Please draw the seal between a servo motor's rear bracket and its encoder cover. It keeps splashes and oily dust off an optical disc. The joint is opened only for repair.

From the shaft axis, with y up: the bracket's face is about 40 mm square. It is scooped away at the upper right and lower left, beyond x = 13.4 and y = 14. The cover leaves the other two corners free, beyond 13 mm both ways.

Four M2.5 screws sit on a 41 mm circle at 34°, 151°, 214° and 299°. Round each one the cover has a 3.9 mm stop that holds the faces 0.8 mm apart. Inside, a 34 mm round base must stay clear. Cover and screws are light, so the seal should not need much force. Quantity: 3,000 a year.

A flat joint with a fixed gap needs only a flat seal, so this is die-cut from NBR sheet, which stands oil. One stroke makes the whole outline, with no mould to pay for.

The sheet is 1 mm thick. The stops close it to 0.8 mm, a squeeze of one fifth: enough to fill the faces, and soft enough for four M2.5 screws and a light cover.

The bore is 35 mm, half a millimetre clear of the base all round. Outside, the gasket follows the bracket's square with its scoops and leaves out the two free corners.

The screws stay outside the sealing line, so no water can follow a thread inward. Each stop gets an open notch of 2 mm radius. Next to the notches the ring is only 1 mm wide, its narrowest place; at the flats it is 2.5 mm.

The part in FreeCAD (millimetres):

```python
"""Cover gasket. Runs inside the four screws, with a notch for each stop."""

import math
import FreeCAD as App
import Part
from FreeCAD import Vector

MOULD_PLAY = 0.2  # play of a moulded seat, across
MOTOR_SIDE, MOTOR_R = 40, 2.5
SCOOP_X, SCOOP_Y, SCOOP_R, SCOOP_EDGE_R = 13.4, 14, 3, 0.8
GASKET_T = 1
GASKET_BORE = 35
STOP_D = 3.9
NOTCH = 13
NOTCH_KNEE = 15.6
EAR_RECESS_R = 4.2
COVER_CIRCLE = 41
COVER_ANGLES = (34, 151, 214, 299)
Z = Vector(0, 0, 1)


def polar(radius, angle):
    return radius * math.cos(math.radians(angle)), radius * math.sin(math.radians(angle))


def spots(circle, angles):
    return [polar(circle / 2, angle) for angle in angles]


def upright_edges(shape):
    return [e for e in shape.Edges if e.BoundBox.ZLength > GASKET_T / 2]


def rounded_square(x, y, radius):
    """A plate of the motor's size from x and y on, with rounded corners."""
    box = Part.makeBox(MOTOR_SIDE, MOTOR_SIDE, GASKET_T, Vector(x, y, 0))
    return box.makeFillet(radius, upright_edges(box))


def corner_cut(x, y, radius, turn=0):
    """All that lies beyond x and y, with its corner rounded."""
    return rounded_square(x, y, radius).rotated(Vector(0, 0, 0), Z, turn)


def motor_outline(x, y, radius):
    """The motor's square, with two corners scooped for the mounting screws."""
    body = rounded_square(-MOTOR_SIDE / 2, -MOTOR_SIDE / 2, MOTOR_R)
    body = body.cut([corner_cut(x, y, radius, turn) for turn in (0, 180)])
    edges = []
    for e in upright_edges(body):
        c = e.CenterOfMass
        if c.x * c.y > 0 and max(abs(c.x), abs(c.y)) > MOTOR_SIDE / 2 - 0.01:
            edges.append(e)
    return body.makeFillet(SCOOP_EDGE_R, edges)


def notch(mirrored):
    """The upper left corner that the cover leaves free, or its mirror image at the lower right."""
    far = MOTOR_SIDE
    points = [(-NOTCH, far), (-far, far), (-far, NOTCH), (-NOTCH_KNEE, NOTCH), (-NOTCH, NOTCH_KNEE)]
    if mirrored:
        points = [(y, x) for x, y in points[::-1]]
    wire = Part.makePolygon([Vector(x, y, 0) for x, y in points + points[:1]])
    return Part.Face(wire).extrude(Z * GASKET_T)


def ear_slot(x, y, way, radius):
    """A slot with its round end about x and y, open towards the outside."""
    a, b = Vector(0, radius, 0), Vector(0, -radius, 0)
    c, d = Vector(10, -radius, 0), Vector(10, radius, 0)
    wire = Part.Wire([
        Part.Arc(a, Vector(-radius, 0, 0), b).toShape(),
        Part.makeLine(b, c),
        Part.makeLine(c, d),
        Part.makeLine(d, a),
    ])
    slot = Part.Face(wire).extrude(Z * GASKET_T)
    slot.Placement = App.Placement(Vector(x, y, 0), App.Rotation(Z, way))
    return slot


def ear_recesses(grow):
    """Room round the four screws, open to the outside. At its full size it is the cover's recesses for the screw heads; here it is shrunk to the notches for the stops."""
    radius = EAR_RECESS_R + grow
    ears = zip(spots(COVER_CIRCLE, COVER_ANGLES), (0, 180, 180, 270))
    recesses = [ear_slot(x, y, way, radius) for (x, y), way in ears]
    recesses += [corner_cut(SCOOP_X + 0.1 - grow, SCOOP_Y / 2 - grow, radius, turn) for turn in (0, 180)]
    return recesses


gasket = motor_outline(SCOOP_X, SCOOP_Y, SCOOP_R)
gasket = gasket.cut([notch(False), notch(True)])
gasket = gasket.cut(Part.makeCylinder(GASKET_BORE / 2, GASKET_T))
for recess in ear_recesses((STOP_D + MOULD_PLAY / 2) / 2 - EAR_RECESS_R):
    gasket = gasket.cut(recess)

result = gasket.removeSplitter()
Part.show(result)
```
